- Carries 43 kg of electrical units low in a vessel's vee-shaped bottom.
- It rests on two lengthwise bars, 6 mm thick, 160 mm to each side of the centreline. At their tops the hull is 302 mm away on each side.
- Datum: the bulkhead ahead, on the centreline; x to port, y aft. Pipes rise from y 1,102.
- Units as centre (x, y) and foot spacing across × along, for M8 screws through 6 mm feet:
  - contactor box (0, 350), 284 × 240
  - isolator (165, 535), 94
  - converter (−160, 640), 204 × 200
  - battery (165, 740), 194 × 290
  - servo contactors (−160, 840), 164
  - pump (−150, 1,000), 104
  - junction box (165, 1,000), 164
- Power leads drop between the units to a cable way beneath.
- Its underside can't be reached afterwards. Damp, salty air.
- Six a year.

Nobody can hold a nut under this tray, so the threads must be in the tray itself. That sets its thickness: 10 mm gives an M8 screw 1.25 diameters of thread, and an M8 × 16 through a 6 mm foot just fills it.

It is one flat aluminium plate, 560 × 890 mm, laser-cut, with 20 tapped holes for the seven units. At 280 mm each side it stops 22 mm short of the sloping bottom, measured level; the bottom rises at 20°, so the least gap, square to it, is 7.5 mm. It runs from y 180 to 1,070, which takes in every foot and stops short of the pipes. It is welded to the two bars, so it needs no folded edges for stiffness.

A slot of 88 × 500 mm on the centreline lets the leads drop between converter and battery into the cable way. A second opening, 220 × 200 mm, lies under the contactor box, whose feet stand outside it, and saves 1.2 kg. Both have 30 mm corners.

The model, in CadQuery:

```python
"""Power tray. Here y runs aft from the vessel's bow, so the bulkhead ahead lies at y = 3850, and z is the height over the waterline."""

import cadquery as cq

TRAY = 10
WELD_GAP = 0.1
KEEL = 560
DEADRISE = 0.36
STRINGER_X = (160, 380)
STRINGER_THICK = 6
STRINGER_HIGH = 50
OUTLETS_Y = (2340, 2420, 2500, 3110, 4850, 5260)
EAR = 24
CASES = {"Bilge pump": (80, 90, 100), "Junction box": (140, 100, 70), "Contactor box": (260, 280, 190),
         "Converter": (180, 240, 90), "Backup battery": (170, 330, 220), "Servo contactors": (140, 100, 90),
         "Battery isolator": (70, 60, 75)}
STANDING = [("Bilge pump", -150, OUTLETS_Y[4]), ("Junction box", 165, OUTLETS_Y[4]), ("Contactor box", 0, 4200),
            ("Converter", -160, 4490), ("Servo contactors", -160, 4690), ("Backup battery", 165, 4590),
            ("Battery isolator", 165, 4385)]


def stringer_foot(x):
    return KEEL + DEADRISE * (x + STRINGER_THICK / 2) + WELD_GAP


LOWER_TRAY_Z = stringer_foot(STRINGER_X[0]) + STRINGER_HIGH


def ear_holes(name):
    """Four under a large case, two under a small one."""
    width, length, _ = CASES[name]
    return [(side * (width + EAR) / 2, y) for side in (1, -1) for y in ((20 - length / 2, length / 2 - 20) if length > 200 else (0,))]


openings = [(4200, 220, 200), (4640, 88, 500)]

half, ends, underside, thickness = 280, (4030, 4920), LOWER_TRAY_Z, TRAY  # half width, ends, underside, thickness
under_cases = [(x + dx, y + dy) for unit, x, y in STANDING for dx, dy in ear_holes(unit)]

plate = (
    cq.Workplane("XY", origin=(0, sum(ends) / 2, underside))
    .box(2 * half, ends[1] - ends[0], thickness, centered=(True, True, False))
    .edges("|Z")
    .fillet(10)
)
for y, width, length in openings:
    plate = plate.cut(
        cq.Workplane("XY", origin=(0, y, underside))
        .box(width, length, thickness, centered=(True, True, False))
        .edges("|Z")
        .fillet(30)
    )
plate = plate.faces(">Z").workplane(origin=(0, 0, 0)).pushPoints(under_cases).hole(8)

result = plate
```
